- The fixed wall between a doorway and the 10 kV gear in a kiosk. People stand in front of it.
- Datum: partition face and floor. The rear wall's inner face is 922.7 mm from the partition. A rear top rail has its front 865 mm from the partition and its underside 1892.7 mm up; the eave is at 2012.7 mm. Under that rail the rear wall's top edge is folded 30 mm inward, and the fold's underside is 1890.4 mm up.
- Hinged fuse door, 716 × 710 mm, centred 447 mm out and 1493 mm up; it must lap the wall all round.
- Bolted cover, 570 × 1080 mm, centred 450 mm out and 568 mm up, held by six studs 12 mm inside its edges; their seats are 22 mm across.
- Hand drives: four bolts, up to M8, 116.3 mm out, at 582, 838, 938 and 1078 mm. A stay behind takes their thrust.
- Two rods, 6.35 mm thick, pass 57.8 mm out, moving within 682–739 and 857–911 mm of height.
- Stock sheet 1250 × 2500 mm. 200 a year.

One sheet can do all this. I take 2.28 mm S235, laser-cut with every opening in the same setting, so door, cover and drives keep their places to one another. It is welded in and painted.

The rear edge turns forward into a 40 mm flange, which gives a lap for welding to the rear wall. The top edge has a second 40 mm flange for stiffness. Behind, the sheet steps down under the top rail and the wall's fold, with 2.3 mm to spare below the fold, while the front part runs up to the eave.

The fuse opening is 696 × 690 mm, so the door laps by 10 mm. The cover's opening is 522 × 1032 mm. Its 24 mm lap leaves room for the stud seats. A 64 mm band of steel remains between the two.

Both rods get the same slot, 76 × 11 mm, with at least 8 mm free above and below. Developed, the sheet is under 1000 mm wide.

CAD program (build123d, mm):

```python
"""HV screen. The sheet across the HV bay behind the doorway; its origin is its foot at the partition. It is welded to floor, partition and
top rail, and by its rear flange to the wall; a second flange stiffens its top."""

from build123d import *

X, Y, Z = Vector(1, 0, 0), Vector(0, 1, 0), Vector(0, 0, 1)
UP = (Align.CENTER, Align.CENTER, Align.MIN)
CUT = Mode.SUBTRACT
BOTH = (-1, 1)
SKIN = 2.28
STOUT = 3.04
THICK = 6.35
PLAY = 0.5
HOLE_M8 = 9
DEPTH = 2250
SKID = 100
BEAM_H = 80
BASE_TOP = SKID + BEAM_H
FLOOR_Z = BASE_TOP + SKIN
HEAD_Z, EAVE_Z = 2075, 2195
RAIL_W = 60
HV_WALL = 1325
COVER_LAP = 24
HV_Y = 1775
FRAME_HALF = 350
BUSH_FLANGE = 3
CRANK_LONG = 32
CRANK_Y = HV_Y - FRAME_HALF - STOUT - BUSH_FLANGE - PLAY - CRANK_LONG
SCREEN_X, SCREEN_FLANGE = 835, 40
FUSE_DOOR_Y, FUSE_DOOR_Z, FUSE_DOOR_W, FUSE_DOOR_H, FUSE_DOOR_LAP = 1772, 1675, 716, 710, 10
COVER_Y, COVER_Z, COVER_W, COVER_H = HV_Y, 750, 570, 1080
EARTH_DRIVE = (925, 952)
MAIN_DRIVE = (925, 832)
PLUNGER_THREAD = 20
DRIVE_Y = CRANK_Y + THICK + PLAY + PLUNGER_THREAD
DRIVE_BOLTS, DRIVE_BOLT_Y = (MAIN_DRIVE[1] - 68, EARTH_DRIVE[1] + 68), 28
ROD_SLOT_Z = (MAIN_DRIVE[1] + 60, EARTH_DRIVE[1] + 114)
BOLT_GUIDE_Z = (1090, 1290)
ROOM_LOCK = (SCREEN_X + 51, sum(BOLT_GUIDE_Z) / 2)
GUIDE_SCREWS = tuple(ROOM_LOCK[1] + s * 70 for s in BOTH)


def at(point, z=Z, x=None):
    """The place at point whose own z, and x if given, lie along these ways."""
    return Location(Plane(point, x_dir=x or (Y if abs(z.X) > 0.9 else X), z_dir=z))


def front(y=0):
    """The sketch plane (x, z) at y."""
    return Plane.XZ.offset(-y)


def side(x=0):
    """The sketch plane (y, z) at x."""
    return Plane.YZ.offset(x)


def level(z=0):
    """The sketch plane (x, y) at z."""
    return Plane.XY.offset(z)


def bosses(points, way, d, long, mode=Mode.ADD):
    with Locations(*[at(p, way) for p in points]):
        Cylinder(d / 2, long, align=UP, mode=mode)


def holes(points, way, d, deep):
    bosses(points, way, d, deep, CUT)


def slots(points, way, along, long, wide, deep):
    with BuildPart() as punch:
        with BuildSketch():
            SlotOverall(long, wide)
        extrude(amount=deep)
    with Locations(*[at(p, way, along) for p in points]):
        add(punch.part, mode=CUT)


def outline(plane, points):
    """A polygon; a third number rounds that corner."""
    with BuildSketch(plane) as shape:
        Polygon(*[p[:2] for p in points], align=None)
        for p in points:
            if len(p) > 2:
                fillet(shape.vertices().sort_by_distance((*p[:2], 0))[0], p[2])
    return shape.sketch


def rectangle(plane, u0, u1, v0, v1, r=0):
    return outline(plane, [(u, v, r) if r else (u, v) for u, v in ((u0, v0), (u1, v0), (u1, v1), (u0, v1))])


def folded(plane, points, t, r=None):
    """The section of a sheet that is bent along this middle line; a third number is that bend's own inside radius."""
    line = [Vector(*p[:2]) for p in points]
    ways = [(b - a).normalized() for a, b in zip(line, line[1:])]
    faces = {1: [], -1: []}
    for k, point in enumerate(line):
        before, after = ways[max(k - 1, 0)], ways[min(k, len(ways) - 1)]
        mitre = Z.cross(before + after) / (1 + before.dot(after))
        turn = before.cross(after).Z
        inside = points[k][2] if len(points[k]) > 2 else r or t
        for s, face in faces.items():
            corner = point + mitre * (s * t / 2)
            face.append((corner.X, corner.Y, inside + t * (s * turn < 0)) if abs(turn) > 1e-9 else (corner.X, corner.Y))
    return outline(plane, faces[-1] + faces[1][::-1])


deep, high, rail = DEPTH - SKIN - HV_WALL, EAVE_Z - FLOOR_Z, DEPTH - RAIL_W - HV_WALL
under, t, bend = HEAD_Z - 2 * SKIN - FLOOR_Z, SKIN / 2, 2 * SKIN
rod, bolts = CRANK_Y - PLAY - THICK / 2 - HV_WALL, DRIVE_Y + DRIVE_BOLT_Y - HV_WALL
with BuildPart() as part:
    extrude(outline(side(), [(0, 0), (deep - bend, 0), (deep - bend, under), (rail, under), (rail, high - bend), (0, high - bend)]), SKIN)
    extrude(folded(level(), [(t, rail), (t, deep - t), (SCREEN_FLANGE, deep - t)], SKIN), under, dir=Z)
    extrude(folded(front(), [(t, under), (t, high - t), (SCREEN_FLANGE, high - t)], SKIN), rail, dir=Y)
    for y, z, u, v in ((FUSE_DOOR_Y, FUSE_DOOR_Z, FUSE_DOOR_W / 2 - FUSE_DOOR_LAP, FUSE_DOOR_H / 2 - FUSE_DOOR_LAP),
                       (COVER_Y, COVER_Z, COVER_W / 2 - COVER_LAP, COVER_H / 2 - COVER_LAP)):
        extrude(rectangle(side(), y - HV_WALL - u, y - HV_WALL + u, z - FLOOR_Z - v, z - FLOOR_Z + v, 5), SKIN, mode=CUT)
    holes([(0, bolts, z - FLOOR_Z) for z in DRIVE_BOLTS + GUIDE_SCREWS], X, HOLE_M8, SKIN)
    slots([(0, rod, z - FLOOR_Z) for z in ROD_SLOT_Z], X, Z, 76, 11, SKIN)

result = part.part
```
